- Hangs from the plate of a hand-turned table and is caught at its station.
- Datum: the plate's top face; depths run downward.
- Seat in the plate: Ø14.5 to 3.3 mm, M12×1 to 11.8, then an 11 H7 guide to the underside at 20. Nothing may stand above the face. It must come out from above.
- A jaw ahead and a pawl behind hold its taper, 7° a side and Ø10.88 at depth 20, in cradles of 0.3 mm more radius. The jaw reaches up to depth 21 and, released, drops to 25.8; it must then clear the pin by 0.5 mm.
- On arrival the pin's end pushes the pawl down by a 20° ramp.
- A cam with a 40° toe pushes the pin on from behind, starting 4.1 mm off its axis at depth 24.85.
- Blows: 10.3 kN sideways, for 5 million steps.
- 400 a year.

The blow decides material and fit. It acts about 3 mm below the point where the guide lets go, so bending is 10.3 kN × 3.1 mm / 130 mm³, about 245 MPa, with local peaks above that. I turn the pin from 34CrNiMo6, nitride it for the sliding faces and grind the shank and taper.

The shank is Ø10.99 in the 11 H7 guide, so the guide and not the thread locates it. The 7° taper begins about 0.5 mm inside the guide, which spares the edge of its mouth.

The pin ends at depth 25, 0.8 mm clear of the lowered jaw. Its end carries two cones: a 20° one that lies on the pawl's ramp along a line, and from Ø8.2 a 40° one for the cam's toe.

Above are a short M12×1 thread and a Ø14 × 3 head with a 4 mm hexagon socket, 0.3 mm under the face. Reliefs at both ends of the thread let tool and wheel run out.

The model, in build123d:

```python
"""Index pin, head up. Its origin is under the head, 3.3 mm below the plate's top face; heights named _Z count up from the bench, 62 mm below that face."""

import math
from build123d import *

SEAT_THREAD = (12, 1)
SOCKET_LEAD = 0.6  # radius of a socket's countersink, in keys
EDGE = 0.5
SMALL_EDGE = 0.25
DRILL_POINT = 140
UNDER_FLUSH = 0.3  # the head lies so far under the plate's top face
HEIGHT = 62
PLUG_HEAD_D = 14
PLUG_HEAD_H = 3
PIN_KEY = 4
PIN_D, PIN_TIP_Z, PIN_TAPER_L, WEDGE_ANGLE = 11, 37, 5.5, 7  # the taper begins inside the guide, and so spares the edge of its mouth
PIN_END_D, RAMP_ANGLE, PIN_CONE_D, TOE_ANGLE = 7.4, 20, 8.2, 40  # one end cone lies on the pawl's ramp, the next on the cam's toe
PIN_PLAY, PIN_THREAD_L, PIN_NECK_D, PIN_NECK_W, PIN_RELIEF_W, PIN_RELIEF_R = 0.01, 7, 10.6, 1.5, 2, 0.75
PIN_KEY_DEPTH, BROACH_PILOT, CHIP_ROOM = 3, 0.1, 1
SEAT_BORE_DEPTH = PLUG_HEAD_H + UNDER_FLUSH
HEAD_Z = HEIGHT - SEAT_BORE_DEPTH
ON_BASE = (Align.CENTER, Align.CENTER, Align.MIN)
HANGING = (Align.CENTER, Align.CENTER, Align.MAX)


def tan(angle):
    return math.tan(math.radians(angle))


def pin_radius(z):
    """Radius of an index pin's taper at the height z."""
    return PIN_D / 2 - (PIN_TIP_Z + PIN_TAPER_L - z) * tan(WEDGE_ANGLE)


PIN_CONE_Z = PIN_TIP_Z + (PIN_CONE_D - PIN_END_D) / 2 * tan(RAMP_ANGLE)  # where a pin's two end cones meet
PIN_KNEE_Z = PIN_CONE_Z + (pin_radius(PIN_CONE_Z) - PIN_CONE_D / 2) / (1 / tan(TOE_ANGLE) - tan(WEDGE_ANGLE))  # where the steeper one meets its taper


def half_section(*points):
    """The (radius, z) outline of a turned shape."""
    with BuildSketch(Plane.XZ) as section:
        with BuildLine():
            Polyline(*points, close=True)
        make_face()
    return section.sketch


def rims(shape, diameter, z):
    """The circular edges of that diameter at that height."""
    return [e for e in shape.edges().filter_by(GeomType.CIRCLE) if abs(2 * e.radius - diameter) < 1e-4 and abs(e.arc_center.Z - z) < 1e-4]


def drilled_hole(d, depth):
    """A hole that ends in the drill's point, at the current locations."""
    with BuildPart(mode=Mode.PRIVATE) as cutter:
        revolve(half_section((0, 0), (d / 2, 0), (d / 2, -depth), (0, -depth - d / 2 / tan(DRILL_POINT / 2))), Axis.Z)
    add(cutter.part, mode=Mode.SUBTRACT)


def hex_socket(key, top_z, depth):
    """A hexagon socket on the axis, with its lead-in."""
    with BuildSketch(Plane.XY.offset(top_z)) as socket:
        RegularPolygon(key / 2, 6, major_radius=False)
    extrude(socket.sketch, -depth, mode=Mode.SUBTRACT)
    with Locations((0, 0, top_z)):
        Cone(0, SOCKET_LEAD * key, SOCKET_LEAD * key, align=HANGING, mode=Mode.SUBTRACT)


def groove(root_d, outer_d, from_z, width, corner_r=0):
    """A groove round the outside, with square or rounded corners at its root."""
    with BuildSketch(Plane.XZ) as section:
        with Locations((root_d / 2, from_z)):
            Rectangle((outer_d - root_d) / 2, width, align=(Align.MIN, Align.MIN))
        if corner_r:
            fillet(section.vertices().group_by(Axis.X)[0], corner_r)
    revolve(section.sketch, Axis.Z, mode=Mode.SUBTRACT)


def threaded_head(key):
    """Flush head with its socket, and the M12 x 1 thread; the origin is under the head."""
    with BuildPart() as head:
        Cylinder(PLUG_HEAD_D / 2, PLUG_HEAD_H, align=ON_BASE)
        Cylinder(SEAT_THREAD[0] / 2, PIN_THREAD_L, align=HANGING)
        groove(PIN_NECK_D, PLUG_HEAD_D, -PIN_NECK_W, PIN_NECK_W, EDGE)
        chamfer(rims(head, PLUG_HEAD_D, PLUG_HEAD_H), SMALL_EDGE)
        chamfer(rims(head, SEAT_THREAD[0], -PIN_THREAD_L), (SEAT_THREAD[0] - PIN_D + PIN_PLAY) / 2)
        with Locations((0, 0, PLUG_HEAD_H)):
            drilled_hole(key + BROACH_PILOT, PIN_KEY_DEPTH + CHIP_ROOM)
        hex_socket(key, PLUG_HEAD_H, PIN_KEY_DEPTH)
    return head.part


key = PIN_KEY

shank_r = (PIN_D - PIN_PLAY) / 2
taper_top_z = PIN_TIP_Z + (shank_r - pin_radius(PIN_TIP_Z)) / tan(WEDGE_ANGLE)
with BuildPart() as pin:
    revolve(half_section(
        (0, PIN_TIP_Z - HEAD_Z), (PIN_END_D / 2, PIN_TIP_Z - HEAD_Z), (PIN_CONE_D / 2, PIN_CONE_Z - HEAD_Z),
        (pin_radius(PIN_KNEE_Z), PIN_KNEE_Z - HEAD_Z), (shank_r, taper_top_z - HEAD_Z), (shank_r, -PIN_THREAD_L), (0, -PIN_THREAD_L),
    ), Axis.Z)
    add(threaded_head(key))
    groove(PIN_NECK_D, PLUG_HEAD_D, -PIN_THREAD_L - PIN_RELIEF_W, PIN_RELIEF_W, PIN_RELIEF_R)

result = pin.part
```
